Leaves would soon blind the fine cloth of a pool robot's filter basket, so a removable coarser strainer goes inside it. Heights count from the basket's underside. The basket is 112 x 252 mm inside at its rim, 128 mm up, and its walls lean in by 2 degrees toward a floor 2 mm thick. An inlet riser of 46 x 162 mm stands 40 mm high in the middle. The cover's plate closes at 130 mm, with a rim of 99.7 x 239.7 mm that dips 8 mm down from a 1 mm cove; its seal runs outside 116.6 x 256.6 mm and must stay clear. The strainer passes 15 m³/h outward under water and holds up to 1 kg of wet leaves. The maker needs 20,000 a year.

Water must spread between the two filters, so the liner keeps its distance: 4 mm from the basket's walls and 3 mm from its floor. It hangs by a 2 mm thick rim of 114.8 x 254.8 mm, which rests on the basket's edge, fills the height up to the cover and stays inside the seal.

The mouth is 100 x 240 mm, with a 0.8 mm chamfer that leads in the cover's rim. A collar 12 mm high surrounds the riser with about half a millimetre of gap, so leaves do not slip through at the floor.

Like any frame that has to hold limp cloth, it needs bars: 24 windows are left between them, 50 mm high. PP is moulded directly onto the four sheets. The bars would lock the frame in a mould that only opens upward, so a slide on each of the four sides forms the windows and draws back first; the walls' 2 degrees of lean then let the frame leave the mould's core, and in use the basket.

CAD program (build123d, mm):

```python
"""Basket liner."""

import math
from build123d import *

DRAFT = 1.0
STRIP_GAP = 2
BASKET_H = 128
BASKET_WALL = 2
BASKET_DRAFT = 2
BASKET_R = 6
BASKET, LINER, LINER_LIFT = (116, 256), (104, 244), 5  # length and width at the rim
LINER_LIP = -0.6  # the liner's rim ends 0.6 inside the outer face of the basket's wall, so that its gate scar clears the cover's seal
RISER = (46, 162)
MESH_T = 0.5


def lean(length, draft=DRAFT):
    return abs(length) * math.tan(math.radians(draft))


def outline(corners, z=0):
    """A closed wire through corners (x, y) or (x, y, radius); z is a height, or a height for each x."""
    height = z if callable(z) else lambda x: z
    flat, runs = [Vector(c[0], c[1]) for c in corners], []
    for k, c in enumerate(corners):
        p, r = flat[k], c[2] if len(c) > 2 else 0
        a, b = (flat[k - 1] - p).normalized(), (flat[(k + 1) % len(flat)] - p).normalized()
        half = math.radians(a.get_angle(b) / 2)
        run = [p + a * (r / math.tan(half)), p + (a + b).normalized() * (r / math.sin(half) - r), p + b * (r / math.tan(half))] if r else [p]
        runs.append([Vector(q.X, q.Y, height(q.X)) for q in run])
    edges = []
    for run, after in zip(runs, runs[1:] + runs[:1]):
        edges += [Edge.make_three_point_arc(*run)] if len(run) == 3 else []
        edges += [Edge.make_line(run[-1], after[0])] if (run[-1] - after[0]).length > 1e-6 else []
    return Wire(edges)


def oblong(x0, x1, y0, y1, r, z=0, inset=0):
    r = max(r - inset, 0.3) if r else 0
    return outline([(x0 + inset, y0 + inset, r), (x1 - inset, y0 + inset, r), (x1 - inset, y1 - inset, r), (x0 + inset, y1 - inset, r)], z)


def stack(*wires):
    return Solid.make_loft(wires, ruled=True)


def block(x0, x1, y0, y1, z0, z1, r=0, draft=0, inset=0):
    """A rounded block of the given plan at z0, which narrows toward z1."""
    return stack(oblong(x0, x1, y0, y1, r, z0, inset), oblong(x0, x1, y0, y1, r, z1, inset + lean(z1 - z0, draft)))


def centred(length, width, at=(0, 0)):
    return at[0] - length / 2, at[0] + length / 2, at[1] - width / 2, at[1] + width / 2


def tray(size, z0, z1, inset=0):
    """The drafted body of a basket whose rim has the given size at BASKET_H."""
    return stack(*(oblong(*centred(*size), BASKET_R + lean(BASKET_H, BASKET_DRAFT), z, inset + (BASKET_H - z) * lean(1, BASKET_DRAFT)) for z in (z0, z1)))


def pane(size, side, z0, z1, margin):
    """The part of a wall that carries mesh, seen from outside: side 0 is a long wall and 1 an end wall."""
    half = size[1 - side] / 2 - BASKET_R - lean(BASKET_H, BASKET_DRAFT) - margin
    return -half, half, z0, z1


def windows(size, side, z0):
    a, b, low, high = pane(size, side, z0 + 9, BASKET_H - 9, 4)
    count, bar = (4, 2)[side], 5
    wide, tall = (b - a + bar) / count, (high - low + bar) / 2
    turn = (Plane.YZ, Plane.XZ)[side].location
    near = size[side] / 2 - lean(BASKET_H, BASKET_DRAFT) - BASKET_WALL - 1
    return [turn * block(a + i * wide, a + (i + 1) * wide - bar, low + j * tall, low + (j + 1) * tall - bar, way * near, way * (size[side] / 2 + 1), 3)
            for way in (1, -1) for i in range(count) for j in range(2)]


def mesh_sheets(size, z0):
    """The four sheets of cloth that stand in the mould."""
    return [place * mesh(size, side, z0) for side in (0, 1) for place in mesh_places(size, side, z0)]


def basket_frame(size, z0, lip, top):
    add(tray(size, z0, top))
    add(block(*centred(BASKET[0] + 2 * lip, BASKET[1] + 2 * lip), top - 2, top, BASKET_R + lean(BASKET_H, BASKET_DRAFT) + lip))
    add(tray(size, z0 + BASKET_WALL, top, BASKET_WALL), mode=Mode.SUBTRACT)
    add(windows(size, 0, z0) + windows(size, 1, z0), mode=Mode.SUBTRACT)
    add(mesh_sheets(size, z0), mode=Mode.SUBTRACT)


def mesh(size, side, z0):
    a, b, low, high = pane(size, side, z0 + 4, BASKET_H - 4, 0.3)
    with BuildPart() as sheet:
        with BuildSketch():
            RectangleRounded(b - a, high - low, 2)
        extrude(amount=MESH_T)
    return sheet.part


def mesh_places(size, side, z0):
    """A sheet lies flush in the inside of each of two facing walls, which are moulded onto it."""
    z = (z0 + BASKET_H) / 2
    reach = size[side] / 2 - BASKET_WALL - lean(BASKET_H - z, BASKET_DRAFT)
    return [Pos(0, 0, z) * Rot(0, 0, 90 * (1 - side) + turn) * Pos(0, reach, 0) * Rot(90 - BASKET_DRAFT, 0, 0) * Pos(0, 0, -MESH_T) for turn in (0, 180)]


with BuildPart() as liner:
    basket_frame(LINER, LINER_LIFT, LINER_LIP, BASKET_H + STRIP_GAP)
    chamfer(liner.faces().sort_by(Axis.Z)[-1].inner_wires()[0].edges(), 0.8)  # leads the cover's rim in, and clears its cove
    add(block(*centred(*RISER), LINER_LIFT, LINER_LIFT + 12, 6, BASKET_DRAFT, -BASKET_WALL - 0.4))
    add(block(*centred(*RISER), LINER_LIFT, LINER_LIFT + 12, 6, BASKET_DRAFT, -0.4), mode=Mode.SUBTRACT)

result = liner.part
```
